Between a gripper's rack rod and its jaw sits a pinion that swings 52 degrees to and fro and passes on 1,091 N at each mesh. Both racks have module 2 and a 20 degree pressure angle, with pitch lines 22 mm from the pinion's axis and a quarter turn apart; the rod's teeth are only 17 mm wide at their tips. The pinion is lowered along its axis through a 49 mm opening into both racks at once, and turns on a fixed 20 mm shaft with two flanged dry bushes (20x23x11.5, flange 30x1.5) between faces 28.5 mm apart; 600 are needed a year.

A 22 mm pitch radius at module 2 means 22 teeth and a 48 mm tip, which passes the opening with 0.5 mm all round. The pinion is 25 mm wide: with two 1.5 mm flanges that leaves 0.5 mm of end play.

The same teeth work back and forth all their life, so I use 16MnCr5, turned, hobbed and case hardened, then ground in the bore and on both faces. With the load on 17 mm of width, the root sees about 1,091/(17 x 2 x 0.33) = 97 MPa.

The 23 mm bore takes the bushes directly and leaves 8 mm of steel under the teeth. The tooth ends are chamfered 0.5 mm, because they have to find two racks at the same time as the pinion goes down. The teeth are cut slightly thin, 0.08 mm, for backlash.

CAD program (FreeCAD, mm):

```python
"""Pinion. Idler between the rack rod and a jaw."""

import math
import FreeCAD as App
import Part
from FreeCAD import Vector

MODULE, TEETH, PRESSURE_ANGLE = 2, 22, 20
BACKLASH = 0.08  # off each partner's tooth
PITCH = math.pi * MODULE
PITCH_R = MODULE * TEETH / 2
BASE_R = PITCH_R * math.cos(math.radians(PRESSURE_ANGLE))
DEDENDUM = 1.25 * MODULE
PINION_FILLET = 0.95
PINION_W, PINION_BORE, PINION_CHAMFER = 25, 23, 1.2
TOOTH_CHAMFER = 0.5  # leads the teeth into both racks


def flank_point(r, wider=0):
    """A point on the involute flank of the pinion's gap that lies on +x; under the base circle the flank is radial."""
    angle, roll = math.radians(PRESSURE_ANGLE), math.acos(min(BASE_R / r, 1))
    half = (PITCH / 2 + BACKLASH) / (2 * PITCH_R) + (math.tan(roll) - roll) - (math.tan(angle) - angle) + wider / min(r, BASE_R)
    return r * math.cos(half), r * math.sin(half)


def pinion_gap(z, wider):
    """One tooth gap at height z, made so much wider all round."""
    flank = [flank_point(BASE_R + (PITCH_R + DEDENDUM - BASE_R) * (k / 6) ** 2, wider) for k in range(7)]
    upper = [Vector(x, y, z) for x, y in flank]
    lower = [Vector(x, -y, z) for x, y in flank]
    foot_x, foot_y = flank_point(PITCH_R - DEDENDUM - wider, wider)

    # the fillet between the foot and the flank
    radius = PINION_FILLET + wider
    slope = math.atan2(flank[0][1] - foot_y, flank[0][0] - foot_x)
    setback = radius / math.tan((math.pi / 2 + slope) / 2)
    centre_x, centre_y = foot_x + radius, foot_y - setback
    reach = math.hypot(radius, setback)
    arc = [
        (foot_x + setback * math.cos(slope), foot_y + setback * math.sin(slope)),
        (centre_x - radius * radius / reach, centre_y + radius * setback / reach),
        (foot_x, foot_y - setback),
    ]
    upper_arc = [Vector(x, y, z) for x, y in arc]
    lower_arc = [Vector(x, -y, z) for x, y in reversed(arc)]

    upper_flank, lower_flank = Part.BSplineCurve(), Part.BSplineCurve()
    upper_flank.interpolate(upper)
    lower_flank.interpolate(lower[::-1])
    return Part.Wire([
        upper_flank.toShape(),
        Part.LineSegment(upper[-1], lower[-1]).toShape(),
        lower_flank.toShape(),
        Part.LineSegment(lower[0], lower_arc[-1]).toShape(),
        Part.Arc(*lower_arc[::-1]).toShape(),
        Part.LineSegment(lower_arc[0], upper_arc[-1]).toShape(),
        Part.Arc(*upper_arc[::-1]).toShape(),
        Part.LineSegment(upper_arc[0], upper[0]).toShape(),
    ])


tip = 2 * (PITCH_R + MODULE)
pinion = Part.makeCylinder(tip / 2, PINION_W).cut(Part.makeCylinder(PINION_BORE / 2, PINION_W))
pinion = pinion.makeChamfer(PINION_CHAMFER, [e for e in pinion.Edges if isinstance(e.Curve, Part.Circle)])

sections = [(0, TOOTH_CHAMFER), (TOOTH_CHAMFER, 0), (PINION_W - TOOTH_CHAMFER, 0), (PINION_W, TOOTH_CHAMFER)]
gap = Part.makeLoft([pinion_gap(z, wider) for z, wider in sections], True, True)
for k in range(TEETH):
    pinion = pinion.cut(gap.rotated(Vector(0, 0, 0), Vector(0, 0, 1), k * 360 / TEETH))

result = pinion
Part.show(result)
```
